We need 80 of these a year, two for each bench. They close the open ends of a rinse sink for acetone, isopropanol and NMP.

The sink's body is one bent sheet. Taken from the underside of its floor, its outside is 434 mm wide and 295 mm high. The floor is flat for 70 mm in the middle, then rises at 5 degrees to each wall. All bends have a 3.5 mm outside radius. The body can be cut to whatever length suits your part.

The sink hangs in a deck, to which it is welded 285 mm above the floor's underside. The rim above that carries a loose flat cover, so it must be level all round.

Brim-full, the liquid presses with 3 kPa at the bottom. The joint must be liquid tight and leave no crevice that holds solvent.

A flat plate with the body's own outside profile is the simplest closure. It lies over the cut edges of the bent sheet, so the seam runs along an outside corner where the torch has free access. The weld must melt through the full 1.5 mm of the sheet's edge, with argon on the inside, or a slit that holds solvent stays between plate and sheet. The plate's corners carry the same 3.5 mm radius as the bends, and its top is level with the side walls, which gives the cover a flat rim.

Thickness follows from the liquid. A strip held at the floor and at the deck sees 0.064 × 0.003 × 285² = 16 N·mm per mm of width. In 1.5 mm sheet that is 16 / 0.375 = 43 MPa, far below yield for 316L.

316L is low in carbon, which keeps the welded corners resistant. The plate is laser cut with no bends or holes, and brushed with the sink after welding, so solvent rinses off.

The model, in FreeCAD:

```python
"""Sink end."""

import math

import FreeCAD as App
import Part
from FreeCAD import Vector

SHEET = 1.5
BEND_R = 2
DECK_Z = 880
SINK = (434, 424)
CURB = 10
TANK_Z, GUTTER, FALL = 595, 70, math.tan(math.radians(5))


def cheek(line):
    """Outline of a plate that closes the end of a bent sheet, rounded where that is bent."""
    radius = BEND_R + SHEET
    edges = []
    start = line[0]
    for before, corner, after in zip(line, line[1:], line[2:]):
        u = (before - corner).normalize()
        v = (after - corner).normalize()
        half = u.getAngle(v) / 2
        setback = radius / math.tan(half)
        arc_start = corner + u * setback
        arc_mid = corner + (u + v).normalize() * (radius / math.sin(half) - radius)
        arc_end = corner + v * setback
        edges.append(Part.LineSegment(start, arc_start).toShape())
        edges.append(Part.Arc(arc_start, arc_mid, arc_end).toShape())
        start = arc_end
    edges.append(Part.LineSegment(start, line[-1]).toShape())
    edges.append(Part.LineSegment(line[-1], line[0]).toShape())
    return Part.Face(Part.Wire(edges))


def tank_line(width, top):
    height, rise = top - TANK_Z, (width - GUTTER) / 2 * FALL
    return [
        Vector(-width / 2, 0, height),
        Vector(-width / 2, 0, rise),
        Vector(-GUTTER / 2, 0, 0),
        Vector(GUTTER / 2, 0, 0),
        Vector(width / 2, 0, rise),
        Vector(width / 2, 0, height),
    ]


SINK_LINE = tank_line(SINK[0], DECK_Z + CURB)

outline = cheek(SINK_LINE)
outline.translate(Vector(0, -SHEET / 2, 0))

result = outline.extrude(Vector(0, SHEET, 0))
Part.show(result)
```
